Inside a small toy gearbox, a 2.0 mm steel shaft has to drive a 34-tooth wheel at a reduction of 34:12. Design the gear on the shaft.

The shaft has a 3.2 mm collar; take the collar's face as datum. The wheel's teeth lie between 0.5 and 3.0 mm from it, and the gearbox floor is at 3.7 mm. The wheel has module 0.5, a 20 degree pressure angle and a profile shift of -0.3, on an axis 11.5 mm away. The shaft is knurled where the gear sits, and the gear goes on from the shaft's free end.

At motor stall the shaft carries 8.7 mN m, in either direction. It turns at about 1,700 rpm in light grease. We need 100,000 a year.

The ratio and the 11.5 mm centres settle the teeth: 12 of module 0.5, with a shift of +0.3 against undercut and to match the wheel.

At stall the tooth force is 8.7/3 = 2.9 N. On the wheel's 2.5 mm face that makes about 9 MPa at the root (form factor 0.25), so moulded acetal has plenty in hand.

The gear is 3.5 mm long. It starts at the collar, passes the wheel's teeth by 0.5 mm on each side and leaves 0.2 mm to the gearbox floor. Small errors along the shaft therefore don't cost any tooth contact.

The bore runs right through at 1.94 mm and grips the knurl. About 1.5 mm of plastic remains between bore and tooth root to hold that grip. The lead-in is on the collar's side, because that end meets the shaft first.

The part in FreeCAD (millimetres):

```python
"""First pinion. Its z runs from the end near the gearbox floor to the collar's face, at z = 3.5."""

import math
import FreeCAD as App
import Part
from FreeCAD import Vector

LEAD = 0.3


def polar(length, angle):
    return Vector(length * math.cos(math.radians(angle)), length * math.sin(math.radians(angle)), 0)


MODULE, SHIFT, BACKLASH = 0.5, 0.3, 0.12
PINION = 12
FACE = 2.5
SHAFT_D = 2
GRIP = 0.06
PRESS_BORE = SHAFT_D - GRIP


def mouth(at, way, d, lead=LEAD):
    """The lead-in of a hole that runs that way from a face."""
    return Part.makeCone(d / 2 + lead, d / 2 - 0.2, lead + 0.2, at, way)


def teeth(count, shift):
    """An involute wheel's outline, with a tooth on the x axis."""
    pitch = MODULE * count / 2
    base = pitch * math.cos(math.radians(20))
    tip = pitch + MODULE * (1 + shift)
    root = pitch - MODULE * (1.25 - shift)
    thick = MODULE * (math.pi / 2 + 2 * shift * math.tan(math.radians(20))) - BACKLASH / 2
    low = max(base, root)

    def involute(r):
        a = math.acos(min(base / r, 1))
        return math.tan(a) - a

    def half(r):
        return math.degrees(thick / (2 * pitch) + involute(pitch) - involute(r))

    def spot(k, r, side):
        return polar(r, 360 * k / count + side * half(r))

    edges = []
    for k in range(count):
        if low > root:
            edges.append(Part.LineSegment(spot(k, root, -1), spot(k, low, -1)).toShape())
        edges.append(Part.Arc(*(spot(k, r, -1) for r in (low, (low + tip) / 2, tip))).toShape())
        edges.append(Part.LineSegment(spot(k, tip, -1), spot(k, tip, 1)).toShape())
        edges.append(Part.Arc(*(spot(k, r, 1) for r in (tip, (low + tip) / 2, low))).toShape())
        if low > root:
            edges.append(Part.LineSegment(spot(k, low, 1), spot(k, root, 1)).toShape())
        edges.append(Part.LineSegment(spot(k, root, 1), spot(k + 1, root, -1)).toShape())
    return Part.Face(Part.Wire(edges))


def bore(d, start, end):
    """A bore with a lead-in at its start, where the shaft enters."""
    at, way = Vector(0, 0, start), Vector(0, 0, end - start)
    return Part.makeCylinder(d / 2, abs(end - start), at, way).fuse(mouth(at, way, d))


pinion = teeth(PINION, SHIFT).extrude(Vector(0, 0, FACE + 1))
pinion = pinion.cut(bore(PRESS_BORE, FACE + 1, 0)).removeSplitter()

result = pinion
Part.show(result)
```
